Design the sheet for a servo rotor's core, 40 mm long, which carries two rows of ten magnets round an 18 mm shaft. The shaft has a keyway 3 mm wide, with its floor 7.7 mm from the axis. Each magnet covers 32 degrees and has an inner radius of 13.34 mm; it is bonded on, and needs to be held at its angle while the glue cures. To smooth the torque, one row must stand 3 degrees round from the other. The core passes 4.8 N m at peak and turns at up to 6000 rpm. The year's output takes 1.6 million sheets.

The stagger could come from two different sheets or two keyways. One sheet does it if its magnet places stand half the stagger, 1.5 degrees, off the key: forty sheets go on one way and forty turned over, and the rows come out 3 degrees apart.

For that the key and the magnet places must agree closely, so bore and outline are blanked in one stroke of a compound die, from 0.5 mm M400-50A.

The core is 26.6 mm across, which leaves 0.04 mm under the magnets for glue. Ten ribs, 0.8 wide and 0.5 high, stand in the gaps of 0.93 mm between magnets and set their angle.

The bore of 18.06 slides over the shaft. Its key is part of the sheet, 2.92 mm wide, and clears the keyway's floor by 0.08. At 4.8 N m it presses on the keyway's side with about 580 N over 1.1 x 40 mm, or 13 MPa, even without the bond.

CAD program (build123d, mm):

```python
"""Rotor lamination. The ribs stand half the stagger off the key, so that the second pack, turned over, gives the stagger"""

from build123d import *

SHEET_T = 0.5
POLES, STAGGER = 10, 3
CORE_D, CORE_BORE, RIB_W, RIB_H = 26.6, 18.06, 0.8, 0.5
KEY_W = 3
KEY_PLAY = 0.08
ROTOR_KEY_Y = 7.7


def keyed_bore(d, key_y):
    with BuildSketch() as sketch:
        Circle(d / 2)
        with Locations((0, key_y + KEY_PLAY)):
            Rectangle(KEY_W - KEY_PLAY, d, align=(Align.CENTER, Align.MIN), mode=Mode.SUBTRACT)
    return sketch.sketch


with BuildPart() as lamination:
    with BuildSketch():
        Circle(CORE_D / 2)
        with PolarLocations(CORE_D / 2, POLES, 90 + STAGGER / 2):
            Rectangle(2 * RIB_H, RIB_W)
        add(keyed_bore(CORE_BORE, ROTOR_KEY_Y), mode=Mode.SUBTRACT)
    extrude(amount=SHEET_T)

result = lamination.part
```
